- A cardboard dragon has two flat horns that lie back from its head. This part is the upper face of a horn and must also finish its front end, where the core's open edge would show.
- Datum: the head's surface under the horn is z = 0; x runs along the horn from the core's front edge, mm.
- The core's top is at z = 3.6. Its outline, to both sides of the middle: (0, 5), (14, 6.5) R60, (68, 6.5) R200, (104, 0.5).
- In front of the core the head's surface is flat for at least 15 mm.
- Load: the horn's own weight, about 1 g, and light handling.
- Two a year, for indoor use.

A flat face would leave the core's end open toward the viewer. I let the face run on past it and bend down to the head, so that one piece does both jobs and no end cap is needed.

It is 0.4 mm card, cut by laser and creased. From the core's top it bends down just in front of the core and reaches the head 6 mm in front. That is a fall of 3.6 mm over 5 mm, or 36 degrees. The upper crease has a 2 mm radius. The ramp stays 10 mm wide, like the horn's root.

Behind the crease the face follows the core's outline: about 13 mm across in the middle, narrowing to 1 mm at the tip. It is the same on both sides of its middle line, so one cut serves both horns.

CAD program (FreeCAD, mm):

```python
"""Crown horn top liner. Its root is pinched down to the crown."""

from math import cos, tan

import FreeCAD as App
import Part
from FreeCAD import Vector

BOARD = 4
LINER = 0.4
REACH = 450  # longer than any piece
FLAP = 14
CROWN_HORN = [(0, 5), (14, 6.5, 60), (68, 6.5, 200), (104, 0.5)]
CROWN_HORN_RAMP = 6


def left(way):
    return Vector(-way.y, way.x, 0)


def course(corners, closed=False):
    """Lines and arcs through the corners, in order."""
    points, spans = [Vector(*c[:2]) for c in corners], []
    for k, (corner, p) in enumerate(zip(corners, points)):
        if len(corner) < 3 or not closed and k in (0, len(points) - 1):
            spans.append((p, None, p))
            continue
        a, b = (p - points[k - 1]).normalize(), (points[(k + 1) % len(points)] - p).normalize()
        half = a.getAngle(b) / 2
        run, rise = corner[2] * tan(half), corner[2] * (1 / cos(half) - 1)
        spans.append((p - a * run, p + (b - a).normalize() * rise, p + b * run))
    edges = []
    for k, (start, middle, end) in enumerate(spans):
        if middle is not None:
            edges.append(Part.Arc(start, middle, end).toShape())
        if closed or k < len(spans) - 1:
            edges.append(Part.makeLine(end, spans[(k + 1) % len(spans)][0]))
    return edges


def shape(corners):
    """The face inside an outline."""
    return Part.Face(Part.Wire(course(corners, closed=True)))


def both_sides(half):
    return [*half, *[(c[0], -c[1], *c[2:]) for c in reversed(half)]]


def beside(edges, offset):
    """The points of a course moved to its left: start, middle and end of each edge."""
    rows = []
    for e in edges:
        first, last = e.FirstParameter, e.LastParameter
        rows.append([e.valueAt(t) + left(e.tangentAt(t)) * offset for t in (first, (first + last) / 2, last)])
    return [Part.makeLine(a, c) if isinstance(e.Curve, Part.Line) else Part.Arc(a, b, c).toShape() for e, (a, b, c) in zip(edges, rows)], rows[0][0], rows[-1][2]


def strip(edges, near, far):
    """The section of a sheet that lies between two offsets to the left of a course."""
    one, one_start, one_end = beside(edges, near)
    other, other_start, other_end = beside(edges, far)
    return Part.Face(Part.Wire([*one, Part.makeLine(one_end, other_end), *other[::-1], Part.makeLine(other_start, one_start)]))


ramp = course([(-CROWN_HORN_RAMP, 0), (-1, BOARD - LINER, 2), (REACH, BOARD - LINER)])
section = strip(ramp, 0, LINER)
section.rotate(Vector(0, 0, 0), Vector(1, 0, 0), 90)
section.translate(Vector(0, -FLAP, 0))
sheet = section.extrude(Vector(0, 2 * FLAP, 0))

outline = shape(both_sides([(-FLAP, CROWN_HORN[0][1]), *CROWN_HORN]))
outline.translate(Vector(0, 0, -FLAP))

result = sheet.common(outline.extrude(Vector(0, 0, 2 * FLAP)))
Part.show(result)
```
